A forklift's hydraulic pump hangs inside a horizontal oil tank on top of the mast. Design the tank's wall. Lengths are from the pump's flange.

- At the pump end a ring 190 mm across begins the tank. From 13 to 18 mm it has a register of 185.2 mm for the wall.
- A dished end, 190 mm across and 2 mm thick, closes the tank from 396 to 420 mm.
- Three necks with 27.2 mm spigots stand at 375 mm: breather on top, level glass 70 degrees from the top toward the rear, drain at the bottom.
- At least 6 litres of oil up to the glass, without pressure.
- From the tank's axis there are 177 mm to the mast below and 133 mm to the roof above.
- Oil-tight under constant shaking; 20 a year.

Ring and dished end are both 190 mm across, so the wall is a plain cylinder of that diameter. It runs from 13 to 396 mm, 383 mm long. One end slips over the ring's register, and the other meets the dished end edge to edge.

There is no pressure inside, so the wall only has to weld cleanly and stay round. I use 2 mm DC01: the same thickness as the dished end, so both edges melt evenly, and soft enough to roll. The inside is then 186 mm, which leaves 0.4 mm round the register. With the oil up to the glass, pump and all, the tank holds about 7 litres.

The blank is laser-cut, rolled and welded along one seam. At this number that needs no tooling, and tube of this size would have to be bought specially. Three 28 mm holes take the necks' spigots with 0.4 mm all round.

The part in OpenSCAD (millimetres):

```openscad
// Tank shell. z runs along the tank's axis from the pump's flange; y points up, and -x to the rear.

$fn = 96;

TANK_D = 190;
TANK_T = 2;
TANK_Y = [-340, 80];
TANK_END_L = 24;
TANK_RING_T = 18;
FILLER_Y = -295;
FILLER_HOLE = 28;
TANK_PORTS = [["Breather cap", 0], ["Level glass", 70], ["Drain plug", 180]];

TANK_L = TANK_Y[1] - TANK_Y[0];
TANK_SHELL_Z = [TANK_RING_T - 5, TANK_L - TANK_END_L];
FILLER_Z = TANK_Y[1] - FILLER_Y;

module ring(bore_d, outer_d, z0, z1) {
    rotate_extrude($fn = 360)
        translate([bore_d / 2, z0])
            square([(outer_d - bore_d) / 2, z1 - z0]);
}

difference() {
    ring(TANK_D - 2 * TANK_T, TANK_D, TANK_SHELL_Z[0], TANK_SHELL_Z[1]);
    for (port = TANK_PORTS)
        translate([0, 0, FILLER_Z])
            rotate([0, 0, port[1]])
                rotate([-90, 0, 0])
                    cylinder(d = FILLER_HOLE, h = TANK_D);
}
```
